- We need 50,000 a year of the lower end fitting for an overhead-line insulator. It passes the conductor's pull from a clevis into a glass-fibre rod.
- Positions run along the axis from the rod's end face, positive toward the clevis.
- Clevis: 16 mm pin, square to the axis at +62.5 mm; gap 17 mm at the tightest.
- Rod: 17.8 mm in diameter. The fitting may reach back over it to -52 mm. Its fibres must not be cut; friction on bare metal is 0.2.
- A rubber sleeve, 36 mm outside, covers the fitting up to -5 mm and needs 3 mm of thickness. Its mould shuts on a round 26 mm just beyond that.
- Straight pull: no failure at 70 kN, no lasting set at 35 kN.
- Weather: rain and dirt, -60 to +50 °C, with no repainting.

A flat eye on a round shank has no undercut, so I drop forge it in C45, which gives ductile steel around the pin. The die parts in the blade's middle plane; the round flanks release freely, and the tip and shoulders get 5° of draft.

The blade is 16 mm thick. Galvanising makes it 16.2 mm and leaves 0.8 mm in the tightest clevis. The eye is drilled at 18 mm. At 36.5 mm wide, the blade keeps about 276 mm² beside the eye, so 70 kN gives 254 MPa against a yield of 340 MPa.

The other end is a barrel bored 52 mm deep after galvanising and crimped on the rod, which leaves the fibres whole. The crimp is 40 mm long on a raised band, 29 mm across once pressed, because the 26 mm barrel alone would slip near 60 kN. The band stops 9 mm short of the bore's floor so that the wall can close, and it leaves 3.5 mm for the rubber.

CAD program (build123d, mm):

```python
"""Tongue. Heights run along z toward the clevis; the rod's end face, the brief's zero, is at z = 281.5 (ROD_TO)."""

from math import radians, tan
from build123d import *

LENGTH = 363
HOUSING_TO = 276.5
BARREL_D = 26
BORE_D, BORE_DEPTH, BORE_CHAMFER, MOUTH_EDGE = 18, 52, 0.5, 2
ROD_D = BORE_D - 0.2
OVERLAP = 47  # of the rubber sleeve on the barrel
CRIMP_LIP, CRIMP_LENGTH = 3, 40
BAND_D, CRIMP_D, CRIMP_BORE = 29.4, 29, ROD_D - 0.22  # the band as turned; band and bore once sprung back
TONGUE_MOUTH = HOUSING_TO - OVERLAP
ROD_TO = TONGUE_MOUTH + BORE_DEPTH
TONGUE_BARREL = Location((0, 0, TONGUE_MOUTH))
BLADE_W, BLADE_T, BLADE_EDGE = 36.5, 16, 0.8
BLADE_FROM, BLADE_TAPER = 314.5, 13
TIP_W, TIP_TAPER = 22, 5
EYE_D, EYE_AT, EYE_CHAMFER = 18, 344, 0.5
FORGE_DRAFT, SHOULDER_R = 5, 2  # on tip and shoulders


def corners(sketch, *places):
    return [sketch.vertices().sort_by_distance(place)[0] for place in places]


def barrel(crimped=True):
    """The bored end of a fitting, from its mouth at z = 0 to the floor of the bore."""
    inner, outer = (CRIMP_BORE, CRIMP_D) if crimped else (BORE_D, BAND_D)
    with BuildPart() as sleeve:
        with BuildSketch(Plane.XZ) as wall:
            with Locations((inner / 2, CRIMP_LIP)):
                Rectangle((outer - inner) / 2, CRIMP_LENGTH, align=Align.MIN)
            chamfer(wall.vertices().group_by(Axis.X)[-1], (outer - BARREL_D) / 2)
            with Locations((BORE_D / 2, 0)):
                Rectangle((BARREL_D - BORE_D) / 2, BORE_DEPTH, align=Align.MIN)
            fillet(corners(wall, (BARREL_D / 2, 0)), MOUTH_EDGE)
            chamfer(corners(wall, (BORE_D / 2, 0)), BORE_CHAMFER)
        revolve(axis=Axis.Z)
    return sleeve.part


def blade(stock=0, shank_from=ROD_TO):
    """The tongue without its holes: round flanks between two flats, on a shank with that stock a side."""
    draft, flat, flank = tan(radians(FORGE_DRAFT)), BLADE_T / 2, BLADE_W / 2
    with BuildPart() as forging:
        with BuildSketch(Plane.XZ) as half:
            Polygon((0, BLADE_FROM), (BARREL_D / 2, BLADE_FROM), (flank, BLADE_FROM + BLADE_TAPER),
                    (flank, LENGTH - TIP_TAPER), (TIP_W / 2, LENGTH), (0, LENGTH), align=None)
            with Locations((0, shank_from)):
                Rectangle(BARREL_D / 2 + stock, EYE_AT - shank_from, align=Align.MIN)
            fillet(half.vertices().filter_by(lambda corner: corner.X > 1 and corner.Y > shank_from + 1), SHOULDER_R)
        revolve(axis=Axis.Z)
        with BuildSketch(Plane.YZ) as side:
            Polygon((0, shank_from), (flank, shank_from), (flank, BLADE_FROM - (flank - flat) * draft),
                    (flat, BLADE_FROM), (flat, LENGTH - flat * draft), (0, LENGTH), align=None)
            fillet(corners(side, (flat, BLADE_FROM)), SHOULDER_R)
            mirror(about=Plane.YZ)
        extrude(amount=BLADE_W, both=True, mode=Mode.INTERSECT)
        fillet(forging.faces().filter_by(Plane.XZ).edges().filter_by(Axis.Z), BLADE_EDGE)
    return forging.part


crimped = True

with BuildPart() as tongue:
    add(blade())
    with BuildSketch(Plane.XZ), Locations((0, EYE_AT)):
        Circle(EYE_D / 2)
    extrude(amount=BLADE_T, both=True, mode=Mode.SUBTRACT)
    chamfer(tongue.edges(Select.LAST).filter_by(GeomType.CIRCLE), EYE_CHAMFER)
    with Locations(TONGUE_BARREL):
        add(barrel(crimped))

result = tongue.part
```
